Between the two ball bearings of a rover's wheel hub, something must hold the inner rings exactly 17 mm apart while the wheel screw clamps the stack. Take 1 kN for that clamp.

The rings are 8 mm inside and 10.6 mm outside; the outer rings begin at 10.8 mm and must not be touched. An axle of 7.99 mm passes through and turns with the rings. Round the spacer the hub has a plain bore of 14 mm, which stands still.

Mind the assembly: both bearings are in place before the axle is pushed in, blind, from one end. The piece must not drop out of line at that moment. The space is dry and closed. One per wheel, six wheels, one machine a year.

A plain tube would do the clamping, but it would fall to the bottom of the 14 mm bore before the axle arrives, and the axle would hit its end.

So the middle 7 mm carries a collar of 13.6 mm. It lets the spacer drop by only 0.2 mm, and a 0.5 mm chamfer at each end of the 8.1 mm bore then leads the axle in. Once the axle is through, the collar runs clear of the hub.

The ends are 10.5 mm across for 5 mm, so that they press on the inner rings and stay off the outer ones. The chamfer leaves a ring from 9.1 to 10.5 mm, 21.6 mm² in area; 1 kN gives 46 MPa, which aluminium 6061-T6 bears easily.

Turning gives square ends and a true 17 mm length. The shape is the same from both ends, so it cannot go in the wrong way round.

CAD program (CadQuery, mm):

```python
"""Bearing spacer. About z, from one inner ring to the other."""

import cadquery as cq

EDGE, LEAD_IN = 0.3, 0.5  # chamfers on the collar's edges and at the mouths of the bore
HUB_LONG = 27
HUB_BORE = 14
BEARING_W = 5
SPACER_D, SPACER_BORE, SPACER_LONG = 10.5, 8.1, HUB_LONG - 2 * BEARING_W
SPACER_COLLAR, SPACER_END = HUB_BORE - 0.4, 5  # the collar keeps it on the hub's axis until the axle is in


def turned(profile):
    """A profile of (radius, z) corners, revolved about z."""
    return cq.Workplane("XZ").polyline(profile).close().revolve(360, (0, 0, 0), (0, 1, 0))


hole, r = SPACER_BORE / 2, SPACER_D / 2
half = [(hole, LEAD_IN), (hole + LEAD_IN, 0), (r, 0), (r, SPACER_END), (SPACER_COLLAR / 2 - EDGE, SPACER_END), (SPACER_COLLAR / 2, SPACER_END + EDGE)]
spacer = turned(half + [(x, SPACER_LONG - z) for x, z in reversed(half)])

result = spacer
```
